We need the bed of a screw-driven slide, 30 a year. Take the middle of its top face as datum, x across and y along.

Two guide rails, 23 wide and 862 long, run at x = ±67.5. Each has fourteen M6 screws 60 apart, and they must lie parallel within 0.02 mm. End plates 180 wide and 25 thick stand on the bed with inner faces at y = ±431.5. Their M8 screws come down at x = ±67.5, y = ±444. A bearing flange braces each plate from inside: its foot reaches 35 inward along the bed, with M8 screws at x = ±22.5, y = ±406.5. Two 6 mm dowels reach 5 mm down from the drive plate at x = ±45, y = 444, and bring 2,300 N along y, or 3,000 N when the motor stalls.

The host holds the bed from below with M8 screws in rows 45 apart. Switch brackets for 8 mm slots go on its sides. It may be 55 high and weigh 10 kg. Dry hall.

Across the bed, all screws lie on a 45 mm grid, so a slotted extrusion 180 x 45 in 6063-T6 suits: slots at x = ±22.5 and ±67.5 above and below, and one in each side. Solid bar would weigh 20 kg; this hollow section comes to about 7.7 kg. It is sawn to 915, which leaves 1 mm beyond each end plate.

An extruded face won't hold 0.02 mm, so two rail seats are milled 1.5 deep and 23.5 wide. Their inner walls, at x = ±56, are the shoulders that the rails are pressed against. The seats run 5.5 past each rail end, so that the cutter's corner radius stays clear. Under the rails, 3 mm of the slots' 4.5 mm lips remains.

The dowel holes are cut in the same set-up, then reamed to 6.02 through the 4 mm skin. Less the chamfer, 3.5 mm bears: 1,500 / (6 x 3.5) = 71 MPa at stall, well under yield. The profile is anodised, with seats and holes masked.

The part in FreeCAD (millimetres):

```python
"""Base profile. Its underside lies on z = 0, so the brief's datum, the middle of the top face, is at z = 45."""

import math

import FreeCAD as App
import Part
from FreeCAD import Vector

EDGE = 0.5  # radius on the section's corners, except the outer four, and chamfer at the mouths of holes
DRILL_POINT = 140
DOWEL_SLIDING = 6.02
GRID = 45
BASE_W, BASE_H, BASE_L, BASE_R = 4 * GRID, GRID, 915, 3
INNER_SLOT_X, RAIL_X = GRID / 2, 1.5 * GRID
CELL_XS = (-RAIL_X, -INNER_SLOT_X, INNER_SLOT_X, RAIL_X)
SLOT_W, SLOT_LIP = 8.2, 4.5
SLOT_ROOM, SLOT_DEPTH, SLOT_BEVEL = 20, 12.2, 3.5  # the nuts' sprung balls bear on the floor
CORE_D, SKIN, WEB = 10.2, 4, 3
PLATE_T = 25
PLATE_INSET = 1
PLATE_Y = BASE_L / 2 - PLATE_INSET - PLATE_T  # the inner faces
RAIL_L = 2 * PLATE_Y - 1
RAIL_W = 23
SEAT_DEPTH, SEAT_PLAY, SEAT_R = 1.5, 0.5, 5.5  # the rails lie in seats that are milled into the base
SEAT_W, SEAT_L = RAIL_W + SEAT_PLAY, RAIL_L + 2 * SEAT_R
SIDES = (-1, 1)
BASE_DOWELS = [(side * GRID, PLATE_Y + PLATE_T / 2) for side in SIDES]
SEAT_XS = [side * (RAIL_X + SEAT_PLAY / 2) for side in SIDES]  # the seats' inner walls are the shoulders that set the rails parallel, within 0.02


def turned(*outline):
    """The solid that an outline of (radius, z) sweeps about z."""
    points = [Vector(radius, 0, z) for radius, z in outline]
    face = Part.Face(Part.makePolygon(points + points[:1]))
    return face.revolve(Vector(0, 0, 0), Vector(0, 0, 1), 360)


def stepped_hole(*steps, lead_in=EDGE, point=False):
    """A hole down from z = 0 in steps of (diameter, depth), with a chamfered mouth."""
    mouth = steps[0][0] / 2
    outline, top = [(0, 0), (mouth + lead_in, 0)] if lead_in else [(0, 0)], lead_in
    for diameter, depth in steps:
        outline += [(diameter / 2, -top), (diameter / 2, -depth)]
        top = depth
    cone = steps[-1][0] / 2 / math.tan(math.radians(DRILL_POINT / 2)) if point else 0
    return turned(*outline, (0, -top - cone))


def rounded(points, radii):
    """A closed wire along the points, each corner rounded to its own radius."""
    corners = [Vector(x, y, 0) for x, y in points]
    arcs = []
    for i, (corner, radius) in enumerate(zip(corners, radii)):
        back = (corners[i - 1] - corner).normalize()
        ahead = (corners[(i + 1) % len(corners)] - corner).normalize()
        half = back.getAngle(ahead) / 2
        setback = radius / math.tan(half)
        middle = (back + ahead).normalize() * (radius / math.sin(half) - radius)
        arcs.append((corner + back * setback, corner + middle, corner + ahead * setback))
    edges = []
    for i, arc in enumerate(arcs):
        edges.append(Part.LineSegment(arcs[i - 1][2], arc[0]).toShape())
        edges.append(Part.Arc(*arc).toShape())
    return Part.Wire(edges)


def base_section():
    """The profile about its middle: ten slots, four core holes, three chambers and four corner cells."""
    face, core = BASE_H / 2, BASE_H / 2 - SLOT_DEPTH
    slot = [(SLOT_W / 2, face), (SLOT_W / 2, face - SLOT_LIP), (SLOT_ROOM / 2, face - SLOT_LIP), (SLOT_ROOM / 2, core + SLOT_BEVEL), (SLOT_ROOM / 2 - SLOT_BEVEL, core)]
    slot = [(-x, y) for x, y in slot] + slot[::-1]
    narrow, wide = face - SLOT_ROOM / 2 - WEB, face - CORE_D / 2 - WEB
    chamber = [(wide, core + WEB / 2 - (wide - narrow)), (narrow, core + WEB / 2), (narrow, face - SKIN)]
    chamber += [(-x, y) for x, y in chamber[::-1]]
    chamber += [(-x, -y) for x, y in chamber]
    cell = narrow - WEB

    # top and right side with their slots, then the same turned by 180 degrees
    outline, radii = [(-BASE_W / 2, face)], [BASE_R]
    for cell_x in CELL_XS:
        outline += [(cell_x + x, y) for x, y in slot]
        radii += [EDGE] * len(slot)
    outline += [(BASE_W / 2, face)] + [(RAIL_X + y, -x) for x, y in slot]
    radii += [BASE_R] + [EDGE] * len(slot)
    outline += [(-x, -y) for x, y in outline]
    wires = [rounded(outline, radii * 2)]

    for chamber_x in (-GRID, 0, GRID):  # chambers
        wires.append(rounded([(chamber_x + x, y) for x, y in chamber], [EDGE] * len(chamber)))
    for side in SIDES:  # corner cells
        for end in SIDES:
            x, y = side * (BASE_W / 2 - WEB), end * (face - WEB)
            inner_x, inner_y = x - side * cell, y - end * cell
            wires.append(rounded([(x, y), (inner_x, y), (inner_x, inner_y), (x, inner_y)], [EDGE] * 4))
    for x in CELL_XS:
        wires.append(Part.Wire(Part.makeCircle(CORE_D / 2, Vector(x, 0, 0))))
    return Part.makeFace(wires, "Part::FaceMakerBullseye")


section = base_section()
section.rotate(Vector(0, 0, 0), Vector(1, 0, 0), 90)
section.translate(Vector(0, BASE_L / 2, BASE_H / 2))
base = section.extrude(Vector(0, -BASE_L, 0))

for x in SEAT_XS:  # rail seats
    seat = Part.makeBox(SEAT_W, SEAT_L, SEAT_DEPTH, Vector(x - SEAT_W / 2, -SEAT_L / 2, BASE_H - SEAT_DEPTH))
    seat = seat.makeFillet(SEAT_R, [e for e in seat.Edges if abs(e.Length - SEAT_DEPTH) < 1e-6])
    base = base.cut(seat)

for x, y in BASE_DOWELS:  # the dowels pass the thrust into the base
    base = base.cut(stepped_hole((DOWEL_SLIDING, SKIN)).translated(Vector(x, y, BASE_H)))

result = base
Part.show(result)
```
